This panel closes the right flank, as seen from ahead of the nose, of a tracked carrier's hull, between its deck frame and the fender over the track. Take x outward from the mid-plane, y rearward and z up from the ground. The deck frame's outer face stands at x 419, z 605.5 to 635.5, from y -490 to 465; the inside of the panel's upper edge meets it at z 631. The fender's upturned lip has its outer face at x 543, z 470 to 515, with M6 threads at z 495, y -440, -170, 100, 370 and 640. Nose and front corner plate meet the panel at x 492, y -626, z 588; the corner plates stand at y -548 and 702 where x is 543. Air passes through two slots above the lip, at z 528, y -470 and 170, and a splash mesh of 96 x 20 mm is glued behind each. Four brackets for light kit sit on the flank at y -387, -129, 129 and 387, each on four M5 screws, 88 mm apart along the hull, and 20 and 135.5 mm down the slope from the panel's upper edge. It works outdoors, and 40 are needed a year.

One bend does the job: a flank that falls at 31 degrees from the deck frame to x 543, z 557, then a vertical skirt down to z 470. The skirt laps the whole height of the fender's lip, so it can be screwed and sealed there while the upper edge and ends are welded.

I use 2 mm S235, laser-cut, since the frame behind carries the payload. Sixteen 6.4 mm holes take blind clinch nuts for the brackets. These nuts are closed at the back, so their screws let no water in. The nut holes are drilled in a jig, because a clinch nut needs a true hole. The five skirt holes are 7 mm for M6, which leaves play for a welded hull. Two 80 x 8 mm slots lie in the skirt at z 528, above the lip.

The part in CadQuery (millimetres):

```python
"""Right side panel."""

from math import atan, degrees, hypot, radians, tan
import cadquery as cq

SKIN = 2
NOSE_Y, NOSE_Z, NOSE_HALF = -843, 518, 348
ROOF_Z, ROOF_HALF, ROOF_FRONT, ROOF_REAR = 631, 419, -490, 465
CREASE_X, CREASE_Z, CREASE_FRONT = 543, 557, -548
TAIL_Y = 885
TAIL_Z = 500
FENDER_Z = 470
SKIRT_SCREWS = range(-440, 641, 270)
SKIRT_SCREW_Z = 495
SKIRT_SLOTS, SKIRT_SLOT_Z = (-470, 170), 528
CLINCH = {4: (5.4, 8, 6.8, 11.2), 5: (6.4, 8.7, 6.8, 11.2), 6: (8.75, 11.1, 7.8, 14.3)}  # blind clinch nuts: hole, across, thread, length
BRACKET_Y = range(-387, 388, 258)
BRACKET_SCREWS = (20, 135.5)
BRACKET_SCREW_GAP = 88
NOSE_RISE = (ROOF_Z - NOSE_Z) / (ROOF_FRONT - NOSE_Y)
SIDE_FALL = (ROOF_Z - CREASE_Z) / (CREASE_X - ROOF_HALF)
SIDE_FACE = cq.Plane(origin=(ROOF_HALF, 0, ROOF_Z), xDir=(1, 0, -SIDE_FALL), normal=(SIDE_FALL, 0, 1))
CHEEK_RUN = (CREASE_FRONT - NOSE_Y) / (CREASE_X - NOSE_HALF)
SHOULDER_IN = (ROOF_Z - NOSE_Z + SIDE_FALL * (ROOF_HALF - NOSE_HALF)) / (NOSE_RISE * CHEEK_RUN + SIDE_FALL)
SHOULDER = (NOSE_HALF + SHOULDER_IN, NOSE_Y + SHOULDER_IN * CHEEK_RUN)
CREASE_REAR = ROOF_REAR + (TAIL_Y - ROOF_REAR) * (ROOF_Z - CREASE_Z) / (ROOF_Z - TAIL_Z)

# The crease is bent to an inside radius of SKIN; the flat panels stop short of it by BEND_BACK
BEND_ANGLE = 90 - degrees(atan(SIDE_FALL))
BEND_BACK = SKIN * tan(radians(BEND_ANGLE / 2))
BEND_Z = CREASE_Z - BEND_BACK

# Distances down the slope of the flank from the roof edge
SLOPE = hypot(1, SIDE_FALL)
CREASE_DOWN = (CREASE_X - ROOF_HALF) * SLOPE
SHOULDER_DOWN = (SHOULDER[0] - ROOF_HALF) * SLOPE
FLANK_FRONT = CREASE_FRONT + (SHOULDER[1] - CREASE_FRONT) * BEND_BACK / (CREASE_DOWN - SHOULDER_DOWN)
FLANK_REAR = CREASE_REAR + (ROOF_REAR - CREASE_REAR) * BEND_BACK / CREASE_DOWN


def bracket_screws(y):
    return [(s, y + way * BRACKET_SCREW_GAP / 2) for s in BRACKET_SCREWS for way in (-1, 1)]


flank = (
    cq.Workplane(SIDE_FACE)
    .polyline([
        (0, ROOF_FRONT),
        (SHOULDER_DOWN, SHOULDER[1]),
        (CREASE_DOWN - BEND_BACK, FLANK_FRONT),
        (CREASE_DOWN - BEND_BACK, FLANK_REAR),
        (0, ROOF_REAR),
    ])
    .close()
    .pushPoints([p for y in BRACKET_Y for p in bracket_screws(y)])
    .circle(CLINCH[5][0] / 2)
    .extrude(SKIN)
)

skirt = (
    cq.Workplane("YZ", origin=(CREASE_X, 0, 0))
    .moveTo(CREASE_FRONT, FENDER_Z)
    .rect(CREASE_REAR - CREASE_FRONT, BEND_Z - FENDER_Z, centered=False)
    .pushPoints([(y, SKIRT_SCREW_Z) for y in SKIRT_SCREWS])
    .circle(7 / 2)
    .pushPoints([(y, SKIRT_SLOT_Z) for y in SKIRT_SLOTS])
    .slot2D(80, 8)
    .extrude(SKIN)
)

bend = (
    cq.Workplane("XY", origin=(CREASE_X - SKIN, 0, BEND_Z))
    .moveTo(SKIN, CREASE_FRONT)
    .rect(SKIN, FLANK_REAR - CREASE_FRONT, centered=False)
    .revolve(BEND_ANGLE, (0, 0, 0), (0, -1, 0))
)

result = flank.union(bend).union(skirt)
```
